Stator core for a three-phase motor inside a vacuum pump, 51,000 rpm, two poles, 2.3 A per phase.

It is bonded into an aluminium bore of 36 mm and stands on a ledge that narrows the bore to 35 mm; call that ledge zero. The shaft is 14.5 mm across and holds an 11 mm magnet from 0 to 30 mm. Shaft and magnet conduct, and the shaft can lose heat only slowly in vacuum, so field ripple in it must be small.

The winding needs six slots of at least 35 mm2 each, and is wound with 0.5 mm wire. Its ends stay within 33 mm diameter and 7 mm beyond each end of the core; the next part above starts at 38 mm. Fitters must see which side the leads belong on. 600 cores a year.

Two poles at 51,000 rpm mean 850 Hz in the iron, so the sheet must be thin: 0.2 mm NO20. A core as long as the magnet, 30 mm, takes 150 sheets. That is 90,000 a year, which justifies a stamping die. The stack is bonded and then impregnated.

The bore is 17.6 mm, which leaves a wide air gap of 1.55 mm. Together with slot mouths of only 1.2 mm, it smooths the field that the shaft sees; the 0.5 mm wire still passes through the mouths.

Six slots between 9.8 and 14 mm radius give about 40 mm2 each, with 3 mm teeth between them. Behind them 4 mm of iron closes the flux path. The outside is 35.96 mm, so adhesive fills a thin, even gap. A round notch of 1.5 mm radius marks the leads' side. It lies behind a tooth, not behind a slot.

The model, in OpenSCAD:

```openscad
// Motor core.

$fn = 192;

FIT = 0.02;
CORE_R = 18;
CORE_BORE_R = 8.8;
CORE_L = 30;
NOTCH_R = 1.5;
SLOTS = 6;
SLOT_IN = 9.8;
SLOT_OUT = 14;
TOOTH = 3;
SLOT_MOUTH = 1.2;

module motor_slots() {
    difference() {
        circle(SLOT_OUT);
        circle(SLOT_IN);
        for (i = [0 : SLOTS - 1])
            rotate(i * 360 / SLOTS)
                translate([SLOT_OUT, 0])
                    square([SLOT_OUT, TOOTH], center = true);
    }
}

module core() {
    linear_extrude(CORE_L)
        difference() {
            circle(CORE_R - FIT);
            circle(CORE_BORE_R);
            motor_slots();
            for (i = [0 : SLOTS - 1])
                rotate((i + 0.5) * 360 / SLOTS)
                    translate([SLOT_IN, 0])
                        square([TOOTH, SLOT_MOUTH], center = true);
            translate([CORE_R, 0])  // marks the side of the leads
                circle(NOTCH_R);
        }
}

core();
```
